A pocket knife needs a second, shorter blade for fine cutting and for pushing its point into things, although it may not lock. Measured from its 2.5 mm pivot pin, a spring's face lies 3.8 mm to the cutting side of the shut blade, as far as 11.5 mm along it, and may be lifted 1.2 mm. At 177 degrees the blade stops on the spring's end, 4.5 mm past the pin and 3.8 to 10.4 mm to the spine side. Side plates leave 1.85 mm. The tools in front of it reach 39.5 mm from the pin along one stretch and start again at 46 mm, with spines up to 10.5 mm high, and a thumbnail has to find this blade from that side. Yearly need: 50,000, for use with food.

Without a lock, a thrust on the point must not fold the blade. The blade stops 3 degrees short of straight, so a push along the handle would meet a point level with the pin, 55.4 mm out, 55.4 x sin 3° = 2.9 mm to the folding side of the pin, with only the spring against it. The point therefore lies 4 mm toward the spine. Such a push now passes about 1 mm to the other side of the pin and presses the shoulder onto its stop, as does a push along the blade.

The tools in front would hide a straight spine. A hump rises to about 12.3 mm near x = 39, above their 10.5 mm, and carries the nail nick at x = 38.9, just before the gap between them. Past the hump the spine falls to about 5 mm at x = 50 and only then runs out to the point, so that the nail nick of the saw behind stays within reach.

The blade is blanked from 420 stainless, hardened to 54 HRC, ground to 1.8 mm and blackened. Flat bevels of 5 degrees a side, honed at 20 degrees, give about 42 mm of edge.

The square tang has flats at 3.8 mm and a 1.2 mm heel radius, which lifts the spring 1.1 mm. A kick keeps the edge 1.5 mm off the spring, and a shoulder at 4.5 mm takes the stop.

The part in CadQuery (millimetres):

```python
"""Small blade."""

from math import radians, tan
import cadquery as cq

TOOL_T = 1.8
HOLE_D = 2.6
TANG, HEEL_R, SHOULDER, KICK = 3.8, 1.2, 4.5, 11
END_TANG = [(KICK, -TANG, 1), (-TANG, -TANG, HEEL_R), (-TANG, TANG, HEEL_R), (SHOULDER, TANG, 0.4)]
EDGE = -2.3  # the cutting edge lies this far from the pivot, clear of the spring
RICASSO = (KICK + 1.5, EDGE, 1)
PLUNGE = KICK + 3  # where the bevels start
LAND = 0.01  # half the width of a honed edge
BLADE_ANGLE, HONE_ANGLE, HONE_AT = 5, 20, 0.2  # each side; the flat grind ends HONE_AT from the middle
# The point lies far enough toward the spine that a thrust along the handle holds the blade open;
# the spine dips before it, clear of the saw's nail nick
SMALL_BELLY, SMALL_POINT = (48, EDGE, 20), (55.4, 4, 0.3)
SMALL_BLADE = END_TANG + [(SHOULDER, 7.3, 0.8), (29.6, 7.3, 6), (38.6, 14.1, 6.5), (49.8, 4.7, 10),
                          SMALL_POINT, SMALL_BELLY, RICASSO]
NICK_D, NICK_W, NICK_DEPTH, NICK_LEAN = 25, 3, 0.75, 20
SMALL_NICK = (38.9, 10, -1)


def past(start, end, by=4):
    """The point beyond the end of an edge, where its bevel has run out."""
    a, b = cq.Vector(start[:2]), cq.Vector(end[:2])
    return (b + (b - a).normalized() * by).toTuple()[:2]


def both_sides(edge, z, angle):
    return [(edge, z, angle), (edge, -z, -angle)]


SMALL_EDGE = [(PLUNGE, EDGE), SMALL_BELLY, past(SMALL_BELLY, SMALL_POINT)]
SMALL_BEVELS = both_sides(SMALL_EDGE, HONE_AT, BLADE_ANGLE) + both_sides(SMALL_EDGE, LAND, HONE_ANGLE)


def plate(corners, thickness):
    """A pierced blank, centred on z = 0."""
    blank = (
        cq.Workplane("XY", origin=(0, 0, -thickness / 2))
        .polyline([corner[:2] for corner in corners])
        .close()
        .extrude(thickness)
    )
    for x, y, radius in corners:
        blank = blank.edges("|Z").edges(cq.selectors.NearestToPointSelector((x, y, 0))).fillet(radius)
    return blank.faces(">Z").workplane(origin=(0, 0, 0)).hole(HOLE_D)


def edge_path(edge):
    """An edge with a rounded corner."""
    return cq.Wire.makePolygon([cq.Vector(*corner[:2], 0) for corner in edge]).fillet(edge[1][2])


def bevel(edge, z, angle):
    """What the wheel takes off left of an edge, rising from z; a negative angle grinds the underside."""
    top = (TOOL_T / 2 + 0.1) * (1 if angle > 0 else -1)
    slope = tan(radians(angle))
    return (
        cq.Workplane("YZ", origin=(*edge[0], 0))
        .polyline([(-0.1, z - 0.1 * slope), ((top - z) / slope, top), (-0.1, top)])
        .close()
        .sweep(edge_path(edge))
    )


def nick_cutter(x, y, side, lean):
    """The cutter, standing on the face that leaves the ledge."""
    return (
        cq.Workplane("XY", origin=(x, y, side * (TOOL_T / 2 - NICK_DEPTH)))
        .transformed(rotate=(90 - side * lean, 0, 0))
        .center(0, side * NICK_D / 2)
        .circle(NICK_D / 2)
        .extrude(NICK_W)
    )


tool = plate(SMALL_BLADE, TOOL_T)
for edge, z, angle in SMALL_BEVELS:
    tool = tool.cut(bevel(edge, z, angle))

result = tool.cut(nick_cutter(*SMALL_NICK, NICK_LEAN))
```
